This is the finger bone next to the palm in a child's prosthetic hand. The datum is the knuckle's axis, X toward the fingertip, Z toward the back of the hand.

- Knuckle: a 2 mm steel rod, in a palm socket 12 mm wide. The palm's front face is at X 6 and its underside at Z -10.5; the edge between them is rounded to 5 mm. The joint bends 90 degrees.
- Next joint: at X 35.7, Z 3.8, pitched 13 degrees down. The next bone's fork has a gap of 9.4 mm and also bends 90 degrees.
- Return springs, 4.2 mm long at the knuckle and 2.9 mm at the next joint, sit round the axes on bushes of 4 mm.
- A 0.5 mm tendon arrives from below the palm with 22.7 N. It must give at least 0.17 N m at the knuckle and go on to the next joint.
- A 0.8 mm elastic cord from the palm's back helps to open the finger.
- Fingers stand 15 mm apart.
- A child leans with 50 N on the pad, 45 mm beyond the next joint, from any side.
- 400 a year.

The tendon needs a long arm at the knuckle, so the bone has a heel that reaches down into the palm as a drum of 10 mm radius. The tendon runs in a slot round it at 9 mm: 22.7 N × 9 mm = 0.20 N m. It then turns round a steel cross pin into a straight way through the bone, so it doesn't saw into the plastic.

The heel is 11.4 mm wide, and the tongue at the far end 9 mm. Both are slotted for their springs. An open next joint rests on a shoulder above the tongue: 2.25 N m at 6.3 mm is 357 N, on 16.6 mm² 21 MPa.

Sideways the tongue's cheeks see 2250 / 76 = 30 MPa, which is all that printed ABS bears. The heel sees an estimated 34 MPa. I print the bone solid for that reason, but a lone finger still can't bear the full lean sideways: the next finger must take a share.

It prints on its back. The bushes' seats are reamed, and the ways for the cords drilled clear. The elastic cord is knotted behind a 1 mm eye.

CAD program (FreeCAD, mm):

```python
"""First finger segment."""

import math
import FreeCAD as App
import Part
from FreeCAD import Vector

SIDES = (-1, 1)
PLAY = 0.2  # between printed pieces that slide together
HINGE_R = 5  # the heel's round hub, and from the next joint's axis to the palm side
HINGE_ROOM, HINGE_ROOF, HINGE_SEAM = 5.4, 5.3, 0.5
TONGUE_W = 9
HINGE_END = 4.95
STOP_PAD = [(4.4, HINGE_ROOF), (4.4, 6.1), (2, 7.6)]  # an open joint rests on it, right across the fork's roof: (half width, z)
BUSH_HOLE = 4
JOINT_SPRING, KNUCKLE_SPRING = (6, 55, 3.2), (9, 150, 4.5)
TENDON_D, TENDON_Z, TENDON_WAY = 0.5, -3.05, 1.6  # braided polyethylene, good for 300 N
EYELET, EYELET_SEAT = (2, 1, 3), 2.05  # ceramic, in each mouth where the tendon slides: outside, bore, length
EXTENSOR_Z = 4
EXTENSOR_WAY = 1.8
EXTENSOR_EYE = (1, 2)  # its knot seats on this: diameter, length
EXTENSOR_NOTCH = (2, 1.2)  # width, height
KNUCKLE_X = 65
FIRST_PIN = (35.7, 3.8)  # the middle joint, from the knuckle
REST = (8, 5, 4)  # the open hand's bend at each joint
FINGER_FULL, FINGER_WIDEST = (2.5, 4.4), 0.45  # a section is widest at this share of its height
FIRST_ROWS = [(-33, 6.2, 8.3, -5.3), (-25, 6.6, 8.8, -5.3), (-14, 6.7, 8.8, -5.3), (-3, 6.6, 8.4, -5.3), (6, 6.4, 7.8, -5.3)]
HEEL_W = 11.4
HEEL_EDGE = 1.4
HEEL_BACK, HEEL_TOP = 145, 11.5  # where the heel's back leaves its round hub, and where it meets the finger
HEEL_R, HEEL_FROM = 10, -110  # the heel is a drum about the knuckle; this end of it meets the palm when the finger is shut
HEEL_BLEND, HEEL_TAIL = 4, [(22, 1.3), (27, 5.5)]  # it blends into the finger's palm side, and runs out there
KNUCKLE_ARM, HEEL_SLOT = 9, (3, 14, 5.8)  # the tendon's radius on the drum; the slot that it runs in: width, front, top
CROSS_PIN, CROSS_PIN_HOLE = (2, 8), 2.05  # the tendon turns round it from the drum into the finger
CROSS_PIN_AT = (KNUCKLE_ARM + (CROSS_PIN[0] + TENDON_D) / 2, 3)
SIDE_RELIEF = 11  # within this radius of the knuckle, the finger is no wider than its heel
PALM_L = 71


def polar(radius, angle):
    return radius * math.cos(math.radians(angle)), radius * math.sin(math.radians(angle))


def superellipse(angle, full):
    """The point of the unit superellipse in that direction."""
    c, s = polar(1, angle)
    return polar((abs(c) ** full + abs(s) ** full) ** (-1 / full), angle)


def lines(*points):
    """The edges of an open polyline in XZ."""
    return Part.makePolygon([Vector(x, 0, z) for x, z in points]).Edges


def arc(x, z, radius, start, end):
    """An arc in XZ about (x, z), from one angle to another."""
    points = [polar(radius, a) for a in (start, (start + end) / 2, end)]
    return Part.Arc(*[Vector(x + u, 0, z + v) for u, v in points]).toShape()


def span(x, y, z):
    """A box between two values along each axis."""
    return Part.makeBox(x[1] - x[0], y[1] - y[0], z[1] - z[0], Vector(x[0], y[0], z[0]))


def bore(a, b, d):
    """A cylinder from a to b."""
    way = Vector(b) - Vector(a)
    return Part.makeCylinder(d / 2, way.Length, Vector(a), way)


def both(half):
    return -half, half


def spot(place, *point):
    """A point of a placed piece, in the frame that it is placed in."""
    return place.multVec(Vector(*point))


FIRST_AXIS = App.Placement(Vector(FIRST_PIN[0], 0, FIRST_PIN[1]), App.Rotation(Vector(0, 1, 0), REST[0]))  # along the first segment, at its outer pin
FIRST_END = FIRST_AXIS * App.Placement(Vector(), App.Rotation(Vector(0, 1, 0), REST[1]))  # the next joint's frame
TENDON_OUT = (-HINGE_ROOM, 0, TENDON_Z)
CROSS_PIN_TOP = Vector(CROSS_PIN_AT[0], 0, CROSS_PIN_AT[1] + (CROSS_PIN[0] + TENDON_D) / 2)
FIRST_WAY = (CROSS_PIN_TOP, spot(FIRST_END, *TENDON_OUT))


def digit_section(place, x, half, back, palm):
    """A closed section across the finger at x: half as wide along Y, from palm to back along Z."""
    mid = palm + (back - palm) * FINGER_WIDEST
    unit = [superellipse(a, FINGER_FULL[not 0 <= a <= 180]) for a in range(-90, 270, 15)]
    points = [spot(place, x, half * u, mid + v * (back - mid if v > 0 else mid - palm)) for u, v in unit]
    curve = Part.BSplineCurve()
    curve.interpolate(Points=points, PeriodicFlag=True, Parameters=[float(i) for i in range(len(points) + 1)])
    return Part.Wire([curve.toShape()])


def digit_body(rows, place):
    """A segment before its joints are cut; it has a flat along its palm side."""
    body = Part.makeLoft([digit_section(place, *row) for row in rows], True, False, False, 8)
    return body.common(span((-45, 15), both(15), (-HINGE_R, 25)).transformed(place.toMatrix()))


def tongue_waste():
    """What is cut from the end of a segment that lies toward -X, to leave its tongue and its stop."""
    waste = span((-HINGE_SEAM, 12), both(12), (-9, 22))
    waste = waste.fuse(span((-HINGE_ROOM, 0), both(12), (-9, 0)))
    waste = waste.fuse(bore((0, -12, 0), (0, 12, 0), 2 * HINGE_ROOM))
    waste = waste.cut(bore((0, -TONGUE_W / 2, 0), (0, TONGUE_W / 2, 0), 2 * HINGE_END))
    waste = waste.cut(span((-HINGE_ROOM - 1, -HINGE_SEAM), both(TONGUE_W / 2), (0.1 - HINGE_END, HINGE_ROOM + 1)))
    pad = [*STOP_PAD, *((-y, z) for y, z in STOP_PAD[::-1])]
    pad = Part.Face(Part.makePolygon([Vector(0, y, z) for y, z in pad + pad[:1]]))
    waste = waste.cut(pad.extrude(Vector(-1, 0, 0)))
    waste = waste.fuse(span((-HINGE_ROOM, HINGE_ROOM), both(JOINT_SPRING[2] / 2), (-9, HINGE_ROOF)))
    waste = waste.fuse(bore((0, -12, 0), (0, 12, 0), BUSH_HOLE))
    return waste.removeSplitter()


def heel_profile():
    """A hub and a drum about the knuckle; its back rises straight to the finger, and its front blends into the finger's palm side."""
    (tail, palm), (end, rise) = HEEL_TAIL
    z = palm - HEEL_BLEND
    x = math.sqrt((HEEL_R + HEEL_BLEND) ** 2 - z ** 2)
    blend = math.degrees(math.atan2(z, x))
    slope = math.degrees(math.atan2(rise - palm, end - tail))
    trim = HEEL_BLEND * math.tan(math.radians(slope / 2))
    u, v = polar(trim, slope)
    return Part.Face(Part.Wire([
        arc(0, 0, HINGE_R, HEEL_BACK, 360 + HEEL_FROM),
        *lines(polar(HINGE_R, HEEL_FROM), polar(HEEL_R, HEEL_FROM)),
        arc(0, 0, HEEL_R, HEEL_FROM, blend),
        arc(x, z, HEEL_BLEND, 180 + blend, 90),
        *lines((x, palm), (tail - trim, palm)),
        arc(tail - trim, palm + HEEL_BLEND, HEEL_BLEND, -90, slope - 90),
        *lines((tail + u, palm + v), (end, rise), (end, HEEL_TOP), (PALM_L - KNUCKLE_X, HEEL_TOP), polar(HINGE_R, HEEL_BACK)),
    ]))


face = PALM_L - KNUCKLE_X  # it rests on the palm's front
(slot_w, slot_front, slot_top), drum = HEEL_SLOT, KNUCKLE_ARM - TENDON_D / 2

heel = heel_profile().translated(Vector(0, -HEEL_W / 2, 0)).extrude(Vector(0, HEEL_W, 0))
heel = heel.makeFillet(HEEL_EDGE, [e for e in heel.Edges if abs(e.CenterOfMass.y) > HEEL_W / 2 - 0.1])

# the tendon's slot: round the drum, and up behind the cross pin
groove = span((-HEEL_R, slot_front), both(slot_w / 2), (-HEEL_R - 1, 0))
groove = groove.cut(bore((0, -12, 0), (0, 12, 0), 2 * drum))
groove = groove.fuse(span((drum, slot_front), both(slot_w / 2), (0, slot_top))).removeSplitter()

spring_slot = span((-HEEL_R, HINGE_ROOM), both(KNUCKLE_SPRING[2] / 2), both(HINGE_ROOF))
corner = Vector(HINGE_ROOM, 0, -HINGE_ROOF)
spring_slot = spring_slot.makeFillet(HINGE_R, [e for e in spring_slot.Edges if (e.CenterOfMass - corner).Length < 0.01])

segment = digit_body(FIRST_ROWS, FIRST_AXIS)
segment = segment.common(span((face, 60), both(15), (-20, 40)))
for side in SIDES:
    segment = segment.cut(bore((0, side * (HEEL_W - PLAY) / 2, 0), (0, side * 12, 0), 2 * SIDE_RELIEF))
segment = segment.fuse(heel).removeSplitter()
segment = segment.cut(tongue_waste().transformed(FIRST_END.toMatrix()))
segment = segment.cut(spring_slot)
segment = segment.cut(bore((0, -12, 0), (0, 12, 0), BUSH_HOLE))
segment = segment.cut(groove)
x, z = CROSS_PIN_AT
segment = segment.cut(bore((x, -CROSS_PIN[1] / 2, z), (x, 12, z), CROSS_PIN_HOLE))

# the tendon's straight way, with the seat of its eyelet
segment = segment.cut(bore(*FIRST_WAY, TENDON_WAY))
start, end = FIRST_WAY
inward = (start - end).normalize()
segment = segment.cut(bore(end - inward * EYELET[0], end + inward * EYELET[2], EYELET_SEAT))

for start, end, d in ((-28 - EXTENSOR_WAY, -HINGE_ROOM - EXTENSOR_EYE[1], EXTENSOR_WAY), (-HINGE_ROOM - EXTENSOR_EYE[1], 1 - HINGE_ROOM, EXTENSOR_EYE[0])):
    segment = segment.cut(bore(spot(FIRST_AXIS, start, 0, EXTENSOR_Z), spot(FIRST_AXIS, end, 0, EXTENSOR_Z), d))
segment = segment.cut(span((face - 1, face + 2.6), both(EXTENSOR_NOTCH[0] / 2), (HEEL_TOP - 1, 30)))  # the extensor cord dips in here

result = segment.removeSplitter()
Part.show(result)
```
